The left track of a pool cleaner reverses when a rocker leans. This wheel does the pushing from behind; a second cam facing it pushes back. 30,000 a year.

Datum: the plane where the two cams touch, measuring toward the rear. The wheel sits on a 4 mm shaft with a flat 1.5 mm from its axis; the flat ends in a shoulder at 18.6 mm. A 13-tooth pinion, module 0.8, drives it at 19.2 mm centres, between 15.8 and 19.2 mm. The wheel must turn 35/13 times slower.

The rocker's nose, 1.8 mm in radius, rides 11.3 mm from the axis. Its tip moves 1.82 mm either side of 13 mm, and climbs 6 degrees of the rim each way as it leans. The rocker's web, 2.6 mm thick, swings as far about the datum; the cams' hubs meet through an 8.2 mm hole in it.

Counting from the flat, counter-clockwise seen from the rocker, the track runs backward from 157 to 304 degrees and forward from 334 to 127. One turn takes 2.9 minutes, in sandy water.

Gear and cam are one acetal moulding, so their timing cannot slip. It draws along the axis without slides.

The ratio fixes 35 teeth of module 0.8, here 2.4 mm wide. In front of them stands a rim from 10 to 12.6 mm radius, with the nose running on its middle.

The rim's top lies 11.2 mm from the datum and pushes the rocker into reverse. For forward running it drops by the nose's 3.64 mm of travel plus 0.15 mm of play, so the two cams never pinch the rocker.

The ramps are not alike: about 42° falling and 18° rising. The nose climbs 6° either way as the rocker leans, which lengthens one and shortens the other, and a few degrees more make room for its radius.

A 7.8 mm hub reaches to the datum and meets the other cam, which sets their distance without shims. The D-shaped bore grips only its first 8.4 mm; beyond that it is opened to clear the shaft.

The model, in CadQuery:

```python
"""Left cam wheel. Z points forward, to the rocker; z = 0 is the front face of the teeth, 16.2 mm behind the datum."""

import math
import cadquery as cq

GATE_D, DIMPLE_D, DIMPLE = 1.6, 4.2, 0.5  # a gate on a running face, and the width and depth of its recess
LINE_Z = 112
CROSS_X, THROW, PIVOT_Z = 122, 4, 67
MODULE, FIRST_TEETH, WHEEL_TEETH, PINION_TEETH = 0.8, 18, 35, 13
GEAR_W = 2.4
STACK_Y = 16.2
SPINDLE_D = 4
SPINDLE_WAY, CAM_WAY = -87, -10


def polar(r, angle, at=(0, 0)):
    return (at[0] + r * math.cos(math.radians(angle)), at[1] + r * math.sin(math.radians(angle)))


SPINDLE = polar(MODULE * (FIRST_TEETH + WHEEL_TEETH) / 2, SPINDLE_WAY, (CROSS_X, LINE_Z))
CAM = polar(MODULE * (PINION_TEETH + WHEEL_TEETH) / 2, CAM_WAY, SPINDLE)
CAM_RIM = (10, 12.6)
NOSE_Y = 13
CAM_LIFT = 2 * THROW * (CAM[1] - PIVOT_Z) / (LINE_Z - PIVOT_Z)
REVERSE = (157, 304)  # degrees of the cam's turn in which the track runs backward
CAM_RAMP, CAM_FLAT, CAM_PLAY = 30, 1.5, 0.15
CAM_SWING, CAM_LEAD = 6, (3, 5)  # degrees of the rim: a nose's rise as the rocker leans, and room for its radius on the falling and the rising ramp
CAM_GATE = 6.5


def peg(at, d, length, draft=0.5):
    """A pin, boss or hole that narrows from its root by the draft."""
    return cq.Workplane(obj=cq.Solid.makeCone(d / 2, d / 2 - length * math.tan(math.radians(draft)), length, cq.Vector(*at)))


def gate_stub(at):
    """What stays of a pin gate; it breaks off just below the face."""
    return cq.Workplane("XY", origin=at).workplane(offset=0.1).circle(GATE_D / 2).extrude(DIMPLE)


def gate_dimple(at):
    return peg(at, DIMPLE_D, DIMPLE, 10).cut(gate_stub(at))


def toothed(teeth, flank):
    """A gear's outline from one flank: (radius, half angle) at the root and at three points of the involute."""
    outline = cq.Workplane("XY")
    for k in range(teeth):
        a = 360 * k / teeth
        up, down = ([polar(r, a + s * half) for r, half in flank] for s in (-1, 1))
        outline = outline.lineTo(*up[0]) if k else outline.moveTo(*up[0])
        outline = (
            outline.lineTo(*up[1])
            .threePointArc(up[2], up[3])
            .lineTo(*down[3])
            .threePointArc(down[2], down[1])
            .lineTo(*down[0])
        )
    return outline.close()


def spur(teeth):
    pitch = MODULE * teeth / 2
    base, root, tip = pitch * math.cos(math.radians(20)), pitch - 1.25 * MODULE, pitch + MODULE
    involute = lambda r: math.tan(math.acos(base / r)) - math.acos(base / r)
    half = lambda r: math.degrees(math.pi / 2 / teeth - 0.05 / pitch + involute(pitch) - involute(r))
    start = max(base, root + 0.25)
    return toothed(teeth, [(root, half(start)), *((r, half(r)) for r in (start, pitch, tip))])


def cam_hollow(angles, floor, top):
    """Where a cam's rim is low: it leaves the top at the first angle, lies on the floor from the second to the third, and is back at the fourth."""
    start, a, b, end = angles
    inner, outer = ([polar(r, angle) for angle in (a, (a + b) / 2, b)] for r in (CAM_RIM[0] - 1, CAM_RIM[1] + 1))
    sector = (
        cq.Workplane("XY", origin=(0, 0, floor))
        .moveTo(*inner[0])
        .threePointArc(inner[1], inner[2])
        .lineTo(*outer[2])
        .threePointArc(outer[1], outer[0])
        .close()
        .extrude(top + 1 - floor)
    )
    ramps = []
    for inside, low, high in ((a + 2, a, start), (b - 2, b, end)):
        sections = [
            cq.Wire.makePolygon(
                [
                    cq.Vector(*polar(r, angle), z)
                    for angle, z in ((inside, floor), (low, floor), (high, top), (high, top + 1), (inside, top + 1))
                ],
                close=True,
            )
            for r in (CAM_RIM[0] - 1, CAM_RIM[1] + 1.5)
        ]
        ramps.append(cq.Solid.makeLoft(sections))
    return [sector.val(), *ramps]


top = STACK_Y - NOSE_Y + CAM_LIFT / 2
floor = top - CAM_LIFT - CAM_PLAY
a, b = REVERSE[1] + CAM_RAMP, REVERSE[0] - CAM_RAMP + 360
fall, rise = CAM_LEAD
angles = (a - CAM_RAMP - CAM_SWING - fall, a + CAM_SWING - fall, b + CAM_SWING + rise, b + CAM_RAMP - CAM_SWING + rise)

rim = (
    cq.Workplane("XZ")
    .polyline([(CAM_RIM[0], 0), (CAM_RIM[1], 0), (CAM_RIM[1] - 0.1, top), (CAM_RIM[0] + 0.1, top)])
    .close()
    .revolve(360, (0, 0), (0, 1))
)
part = spur(WHEEL_TEETH).extrude(-GEAR_W).union(rim)
part = cq.Workplane(obj=part.val().cut(*cam_hollow(angles, floor, top)).clean())
part = part.union(peg((0, 0, 0), 7.8, STACK_Y, 0.7))

bore_r, flat = SPINDLE_D / 2 - 0.04, CAM_FLAT - 0.04
half_flat = math.sqrt(bore_r**2 - flat**2)
bore = (
    cq.Workplane("XY", origin=(0, 0, -GEAR_W))
    .moveTo(flat, -half_flat)
    .threePointArc((-bore_r, 0), (flat, half_flat))
    .close()
    .extrude(10)
)
part = (
    part.cut(bore)
    .cut(peg((0, 0, 6), SPINDLE_D + 0.1, STACK_Y, -0.7))
    .cut(gate_dimple((0, CAM_GATE, -GEAR_W)))
)

result = part
```
